- Caps the space over a foosball goal, joins the goal wall to the end panel, and carries the score counter.
- Datum: the goal wall's field-side face, at the height of the end panel's top.
- Goal wall: 9 mm thick; its top stands 16 mm above the datum.
- End panel: 15 mm thick, its outer face 52 mm out from the datum.
- Side boards: 352 mm apart; their tops are 27 mm above the datum.
- Score counter: stands on a flat, 17 mm deep and centred 21 mm out. Two 3 mm wood screws hold it, 73.5 mm either side of the middle, and reach 14.5 mm down.
- A child may lean on it with 300 N.
- Dry rooms. Quantity: 60,000 a year.

One section along the whole length suits a sawn strip, so this is MDF, cut to 352 mm, rebated and painted except where it is glued.

I make it 25 mm high, which keeps it 2 mm below the side boards. A rebate 9 mm wide and 16 mm deep drops over the goal wall. The outer 15 mm of the underside lies on the end panel, and the glue joins all three. A leaning child's weight passes straight down into the two boards.

The underside is the full 52 mm deep, but the top needs only enough flat for the counter, whose outer edge is at 29.5 mm. I stop the top at 33 mm and bevel the outside down to the panel's face. The bevel takes about a fifth off the section and leaves the glue face whole.

The counter's screws get 2.1 mm pilots, 16 mm deep, which leave more than 8 mm of board below.

The part in FreeCAD (millimetres):

```python
"""Ledge, drawn upside down: its underside is z = 0, at the datum's height, and its top is z = -25.
y runs outward from the goal wall's field-side face."""

import FreeCAD as App
import Part
from FreeCAD import Vector

LENGTH = 690
WIDTH = 370
SIDE_T = 9
INSIDE = WIDTH - 2 * SIDE_T
FIELD_L = 582
END_H = 68
END_SET_IN = 2
LEDGE_T = 25
LEDGE_W = 33
END_T, WALL_T, WALL_H = 15, 9, 84
END_Y = LENGTH / 2 - END_SET_IN - END_T  # inner face of an end panel
RAIL_L = 160
RAIL_Y = 312
GOALS = 10
TICK_PITCH = 12
SLIDER_L = 14
SCORE_RUN = GOALS * TICK_PITCH
RAIL_FOOT = (RAIL_L - SCORE_RUN - SLIDER_L) / 2
RAIL_SCREW_X = (RAIL_L - RAIL_FOOT) / 2
RAIL_PILOT = 2.1
RAIL_PILOT_L = 16


def drilled(d, depth):
    """A blind hole up from z = 0, with the drill's point."""
    point = Part.makeCone(d / 2, 0, 0.3 * d, Vector(0, 0, depth))
    return Part.makeCylinder(d / 2, depth).fuse(point)


LEDGE = [(0, 0), (0, -LEDGE_T), (LEDGE_W, -LEDGE_T), (END_Y + END_T - FIELD_L / 2, 0)]
LEDGE_REBATE = WALL_H - END_H
LEDGE_PILOTS = [Vector(x, RAIL_Y - FIELD_L / 2, -LEDGE_T) for x in (-RAIL_SCREW_X, RAIL_SCREW_X)]

rebate = Part.makeBox(INSIDE, WALL_T, LEDGE_REBATE, Vector(-INSIDE / 2, 0, -LEDGE_REBATE))
profile = Part.makePolygon([Vector(-INSIDE / 2, y, z) for y, z in LEDGE + LEDGE[:1]])
ledge = Part.Face(profile).extrude(Vector(INSIDE, 0, 0)).cut(rebate)
for at in LEDGE_PILOTS:
    ledge = ledge.cut(drilled(RAIL_PILOT, RAIL_PILOT_L).translated(at))

result = ledge
Part.show(result)
```
